A butterfly valve's body is lined by one replaceable seal. It closes on the disc, around the stem and against both pipe flanges.

Requirements, from the point where pipe and stem axes cross:
- Body: bore 122 mm, 52 mm between faces, with a recess 133 mm across and 5 mm deep in each face.
- Pipe flanges close flush on the body's faces, with no other gasket.
- Disc: 103.2 mm across, with a rim 5 mm wide. It turns 90° about the stem.
- The disc's hub ends are flat, 33 mm across, 47.5 mm above and below the centre.
- Stem: 17.95 mm, passing through top and bottom.
- Tight at 16 bar from either side, in oil, fuel or air up to 100 °C.
- 3,000 a year.

Oil and fuel at 100 °C lead to FKM, compression moulded, with two slides forming the waist and the stem holes.

The bore is 102 mm, so the disc presses in 0.6 mm a side, about 6 % of the 10 mm wall. This bore runs straight for 18 mm and then opens to 111 mm at the faces.

Round each stem hole a flat stands 47 mm from the centre. The hub's end squeezes it by 0.5 mm and stays in contact throughout the turn. The holes are 17.2 mm and grip the stem by nearly 0.4 mm a side.

At each end a lip fills the body's recess and stands 1 mm proud, 54 mm overall, so the pipe flanges compress it as their gasket. The outside is 0.1 mm over the body's bore, a light press fit.

The part in CadQuery (millimetres):

```python
"""Seat, about the point where the axes cross, with the pipe along Z and the stem along Y."""

import cadquery as cq

FACE_TO_FACE = 52
RING_D = 149
SEAT_D, SEAT_LIP_D, SEAT_LIP, SEAT_PROUD, SEAT_TIGHT = 122, 133, 5, 1, 0.1  # the pipe flanges press the proud faces flush
WATERWAY, MOUTH_D, SEAT_LAND, SEAT_FLAT = 102, 111, 18, 47
STEM_BORE = 18

face, lip = FACE_TO_FACE / 2 + SEAT_PROUD, FACE_TO_FACE / 2 - SEAT_LIP
side = [
    (WATERWAY / 2, SEAT_LAND / 2),
    (MOUTH_D / 2, face),
    (SEAT_LIP_D / 2, face),
    (SEAT_LIP_D / 2, lip),
    ((SEAT_D + SEAT_TIGHT) / 2, lip),
]

# flats for the disc's hub
flats = (
    cq.Workplane("XY")
    .polyline([(0, SEAT_FLAT), (20, SEAT_FLAT), (25.5, SEAT_D / 2 - 1), (0, SEAT_D / 2 - 1)])
    .close()
    .revolve(360, (0, 0), (0, 1))
    .mirror("XZ", union=True)
    .intersect(cq.Workplane("XY").circle(SEAT_D / 2 - 1).extrude(FACE_TO_FACE / 2, both=True))
)

ring = (
    cq.Workplane("XZ")
    .polyline(side + [(r, -z) for r, z in reversed(side)])
    .close()
    .revolve(360, (0, 0), (0, 1))
    .faces("<Z or >Z")
    .edges()
    .fillet(1)
)

stem_bore = cq.Workplane("XZ").circle(STEM_BORE / 2 - 0.4).extrude(RING_D / 2, both=True)

result = ring.union(flats).cut(stem_bore)
```
